We need a static seal between an aluminium air cylinder and its flat end cover, at up to 8 bar with greased air. Dimensions are from the cylinder's axis.

The bore is 185 mm and opens to 186.4 mm at the joint. Two air passages cross the joint 103 mm out, at 8° and 52°. The first meets a channel in the cover, 12 mm wide with a round end, which leads inward to the cylinder. The second, 8 mm wide in the cover, carries the opposite pressure and must stay apart from both cylinder and outside.

Cover and housing meet metal to metal. The cover will have a groove 1.6 mm deep, cut 1 mm beyond your outline outside and 1 mm beyond your ring inside, so that the squeezed rubber has room to bulge. The screws' counterbores begin 101 mm from the axis. Quantity is 200 a year.

An O-ring would seal the bore but not the two passages beside it, so one flat piece does all three. At 200 a year I cut it by laser from 2 mm NBR sheet, with no mould or cutting die. In a 1.6 mm groove it is squeezed by 20 %, and the metal faces carry the screw load.

The ring is 189 mm inside and 196 outside, so it clears the bore's mouth and stays inside the counterbores. At each passage it grows an ear of 10 mm radius, blended in with R4.

The first ear is open toward the cylinder along the 12 mm channel, and 4 mm of rubber runs round the channel's end. The second is closed, with a 10 mm hole that leaves at least 3.7 mm all round, so the two pressures can't meet.

CAD program (build123d, mm):

```python
"""Gasket."""

from math import cos, radians, sin
from build123d import *

GASKET_T = 2
GASKET_IN = 189
GASKET_OUT = 196
GASKET_EAR_R, GASKET_HOLE, GASKET_BLEND = 10, 10, 4
PORT_ANGLE = 30
PORT_SIDE = 38
A_SIDE, B_SIDE = -PORT_SIDE, PORT_SIDE
CHANNEL_W = 12
RISER_AT = 96
DROP_AT = 74


def turned(angle, out, side=0.0):
    """The point that lies so far out along a ray from the axis, and so far to its left."""
    c, s = cos(radians(angle)), sin(radians(angle))
    return out * c - side * s, out * s + side * c


def spots(angles, out, sides=(0,)):
    return [turned(angle, out, side) for angle in angles for side in sides]


RISER_A, RISER_B = spots([PORT_ANGLE], RISER_AT, (A_SIDE, B_SIDE))
CHANNEL_END = turned(PORT_ANGLE, DROP_AT, A_SIDE * DROP_AT / RISER_AT)


def gasket_outline(gap=0.0):
    """A disc with an ear round each air passage."""
    with BuildSketch() as outline:
        Circle(GASKET_OUT / 2 + gap)
        with Locations(RISER_A, RISER_B):
            Circle(GASKET_EAR_R + gap)
        on_rim = [v for v in outline.vertices() if abs(Vector(v).length - GASKET_OUT / 2 - gap) < 0.01]
        fillet([v for v in on_rim if min((Vector(v) - Vector(ear)).length for ear in (RISER_A, RISER_B)) < GASKET_EAR_R + gap + 1], GASKET_BLEND - gap)
    return outline.sketch


def channel_outline():
    """The way from riser A into the cylinder."""
    with BuildSketch() as outline:
        SlotCenterPoint((Vector(RISER_A) + Vector(CHANNEL_END)) / 2, RISER_A, CHANNEL_W)
    return outline.sketch


with BuildPart() as gasket:
    with BuildSketch():
        add(gasket_outline())
        Circle(GASKET_IN / 2, mode=Mode.SUBTRACT)
        add(channel_outline(), mode=Mode.SUBTRACT)
        with Locations(RISER_B):
            Circle(GASKET_HOLE / 2, mode=Mode.SUBTRACT)
    extrude(amount=GASKET_T)

result = gasket.part
```
